A door handle has to turn a latch cam on the far side of the door; you design the shaft between them.

Datum at the door's outer face, outward positive. The bearing has a 12 mm bore from +1 to −30.4 mm. The handle has an 8 mm square socket from +1 to +33, with an M5 set screw from one side at +8. The cam is 5 mm thick with an 8.1 mm square hole, its front face at −37, and is held by an M8 lock nut 9.2 mm high. A wave washer, 12.3 × 17 mm, works in a 0.7 mm gap behind the bearing and presses with 40 N.

Someone may push 70 N at the handle's end, 118 mm from the axis. The latch also pulls the shaft inward with about 70 N. Quarter turns, indoors, 800 a year.

Torque is 70 × 118 = 8.3 N m. It has to pass through an 8 mm square with a notch for the set screw, where 7.95 × 6.98 mm is left. That gives about 100 MPa in shear, which 420 stainless carries comfortably.

The blank is turned, then the squares and notch are milled.

- The journal is 11.94 mm, for a free turn in the bearing.
- Behind it a 20 mm collar starts at −31.1. It backs the whole wave washer and gives the cam a flat seat at −37.
- The cam's square is 4.7 mm long in a 5 mm cam, so the nut clamps the cam and not the shaft's shoulder.
- An 8 mm stud reaches −53, past the end of the lock nut, with a relief at its root for the thread.
- The handle's square is 22 mm long. Its notch is 5.2 mm wide and 1 mm deep, so the set screw also locks the handle against the inward pull.

The part in FreeCAD (millimetres):

```python
"""Handle spindle."""

import FreeCAD as App
import Part
from FreeCAD import Vector

PAN_T = 1.2
DOOR_ROOM = 27
DOOR_D = DOOR_ROOM + 2 * PAN_T
NECK_SET_Z = 8
SPINDLE_D = 12
SQUARE = 8
BUSH_PROUD = 1
WAVE_GAP = 0.7
COLLAR_D, SQUARE_L, CAM_STUD, CAM_RELIEF, CAM_PINCH = 20, 22, (8, 16), (0.9, 1.6), 0.3
CAM_Z = -37
CAM_T = 5
SQUARE_PLAY, NOTCH_W, NOTCH_DEEP = 0.05, 5.2, 1


def turned(*points):
    """The half section (r, z) of a round piece."""
    corners = [Vector(x, 0, z) for x, z in points]
    return Part.Face(Part.makePolygon(corners + corners[:1]))


def block(xs, ys, zs):
    size = [abs(b - a) for a, b in (xs, ys, zs)]
    return Part.makeBox(*size, Vector(min(xs), min(ys), min(zs)))


def about(size, middle=0):
    return middle - size / 2, middle + size / 2


r, collar_z, seat_end = SPINDLE_D / 2 - 0.03, -DOOR_D - BUSH_PROUD - WAVE_GAP, CAM_Z - CAM_T + CAM_PINCH
crest, tip, (deep, wide) = CAM_STUD[0] / 2, CAM_Z - CAM_STUD[1], CAM_RELIEF

stud = [(crest - deep, CAM_Z), (crest - deep, seat_end - wide), (crest, seat_end - wide - deep), (crest, tip + deep), (crest - deep, tip), (0, tip)]
section = turned((0, BUSH_PROUD), (r, BUSH_PROUD), (r, collar_z), (COLLAR_D / 2, collar_z), (COLLAR_D / 2, CAM_Z), *stud)
spindle = section.revolve(Vector(0, 0, 0), Vector(0, 0, 1), 360)

neck = block(about(SQUARE - SQUARE_PLAY), about(SQUARE - SQUARE_PLAY), (BUSH_PROUD, BUSH_PROUD + SQUARE_L))
seat = block(about(SQUARE), about(SQUARE), (CAM_Z, seat_end))
notch = block(about(SQUARE), (-SQUARE / 2, NOTCH_DEEP - SQUARE / 2), about(NOTCH_W, NECK_SET_Z))  # notch for the set screw

result = spindle.multiFuse([neck, seat]).cut(notch).removeSplitter()
Part.show(result)
```
